One of two strips that a robot's battery slides on when it is pulled out sideways; 120 a year. The battery is a painted steel case, 204 wide, 450 long and 96 high, of 14 kg.

Measure from the tray's flat base, which is 2 mm sheet on a 6 mm floor. The strips' centre lines lie 58 mm either side of the battery's middle. Each has two M5 threads in the floor, 300 mm apart, the outer one 60 mm from the battery's outer end. Bolt heads beside the strip stand 6 mm above the base. The opening that the battery leaves by has its sill 13.5 mm above the base, and lips over the battery lie at 112. From the centre line there is 12 mm of free width either way.

It should slide dry, without grease, in dusty halls, and not scratch the case.

Height decides this part. The battery must clear the 13.5 mm sill and stay under lips at 112, so the strip can be 13.5 to 16 mm high. I make it 15: the case passes 1.5 mm over the sill and 1 mm under the lips.

Acetal slides dry on painted steel and is softer than the case. A strip 20 × 15 and 420 long is sawn from stock and drilled. It starts at the battery's outer end and supports all but the last 30 mm. Half of 14 kg on 20 × 420 mm is under 0.01 MPa, so wear is no worry.

Two M5 countersunk screws, 300 mm apart, go through the tray into the floor. Their heads sit 1 mm below the top, so they stay off the case as the acetal wears. The countersinks are 13.2 mm across, which leaves 3.4 mm on either side of the 20 mm width.

CAD program (CadQuery, mm):

```python
"""Runner."""

import cadquery as cq

RUNNER = (20, 420, 15)
CLEAR = {2: 2.4, 2.5: 2.9, 3: 3.4, 4: 4.5, 5: 5.5, 6: 6.6, 8: 9}  # clearance holes


def countersunk(mouths, m, depth, sunk=0):
    """Holes for ISO 10642 screws along -z of each mouth."""
    top = 1.12 * m + sunk
    return mouths.cskHole(CLEAR[m], 2 * top, 90, depth)


RUNNER_HOLES = [(0, -150), (0, 150)]


def make_runner():
    runner = cq.Workplane("XY").box(*RUNNER, centered=(True, True, False))
    mouths = runner.faces(">Z").workplane(origin=(0, 0, RUNNER[2])).pushPoints(RUNNER_HOLES)
    return countersunk(mouths, 5, RUNNER[2], sunk=1)


result = make_runner()
```
